Between motor and spindle of a drill press, the belts run over a middle pulley on a swinging arm. Design the upright pin that joins this arm to the cast head. Heights z are in mm from the head's top face.

The head has a 14 bore, open at both ends, from z 0 down to the underside of a boss at about z -36. The underside can be reached from below. The arm's hub is bored 12 and stands at z 0 to 17. Pin and arm swing together, from -17° to 21°, when belts are changed, and float between the belts while running. They must not lift out.

In the worst belt position, 225 N pulls one way at z 64.5 and 153 N nearly the other way at z 25.5, which tilts the pin with about 11 N m at z 0. The yearly number is 10,000.

The pin turns in the head and is fixed in the arm, so it has two diameters with a shoulder level with the head's face. Below, a ground 13.95 mm journal runs in the 14 mm bore with 0.05 mm of play. Above, a knurled end of 12.02 mm is pressed into the arm over the full 17 mm of its hub.

The smaller end is the weak section. With 11 N m at the shoulder it sees 32 x 11,000 / (π x 12³) = 65 MPa, which a plain cold-heading steel carries. At 10,000 a year heading suits it: the step is extruded with hardly any waste.

The journal is 38 mm long, about 2 mm more than the boss. An M6 hole, 11 mm deep in its foot, takes a screw and a washer wider than the bore. The washer seats on the pin, not the boss, so it stops the arm lifting out but lets it swing.

CAD program (build123d, mm):

```python
"""Arm pivot. Origin: the shoulder under its knurled end. Its foot is tapped for the screw that keeps it in the head."""

from math import dist
from build123d import *

X, Y, Z = Vector(1, 0, 0), Vector(0, 1, 0), Vector(0, 0, 1)
CUT = Mode.SUBTRACT
PLAY = 0.05
PRESS = 0.02
LEAD_IN = 0.5
HEAD_Z = 602
HEAD_H = 124
PIVOT_D = 14
PIVOT_L = 38
PIVOT_TAP = 11
ARM_Z = 733
ARM_T = 10
ARM_HUB, ARM_HOLE = ARM_Z - HEAD_Z - HEAD_H, 12
ARM_PIN = ARM_HOLE + PRESS


def at(origin, way=Z, x_dir=None):
    """A place whose z axis points along way."""
    return Plane(origin, x_dir or (Y if abs(way.X) > 0.999 else X - way * way.X), way).location


def turned(profile, mode=Mode.ADD, r=0):
    """Revolves (radius, z) points about z; the corners off the axis may be rounded."""
    with BuildSketch(Plane.XZ) as half:
        Polygon(*profile, align=None)
        if r:
            fillet(half.vertices().filter_by(lambda corner: corner.X > 0), r)
    revolve(half.sketch, Axis.Z, mode=mode)


def shaft_profile(start, *steps, lead=LEAD_IN, edge=0):
    """The (radius, z) corners of a shaft; each step is a diameter and the z at which it ends. Lead chamfers its ends, edge its shoulders."""
    profile = [(0, start), (steps[0][0] / 2 - lead, start), (steps[0][0] / 2, start + lead)]
    for (d, z), (next_d, _) in zip(steps, steps[1:]):
        a, b, c = d / 2, next_d / 2, min(edge, abs(next_d - d) / 2)
        profile += [(a, z), (max(b - c, a), z), (b, z + c)] if b > a else [(a, z - c), (max(a - c, b), z), (b, z)]
    d, end = steps[-1]
    profile += [(d / 2, end - lead), (d / 2 - lead, end), (0, end)]
    return [p for k, p in enumerate(profile) if dist(p, profile[k - 1]) > 1e-6]


def stepped(start, *steps, **chamfers):
    turned(shaft_profile(start, *steps, **chamfers))


def boss(start, way, d, length, taper=0, mode=Mode.ADD):
    with BuildSketch(Plane(at(start, way))) as disc:
        Circle(d / 2)
    extrude(disc.sketch, length, taper=taper, mode=mode)


def drill(start, way, d, depth):
    boss(start, way, d, depth, mode=CUT)


with BuildPart() as pivot:
    stepped(-PIVOT_L, (PIVOT_D - PLAY, 0), (ARM_PIN, ARM_HUB + ARM_T))
    drill(-Z * PIVOT_L, Z, 6, PIVOT_TAP)

result = pivot.part
```
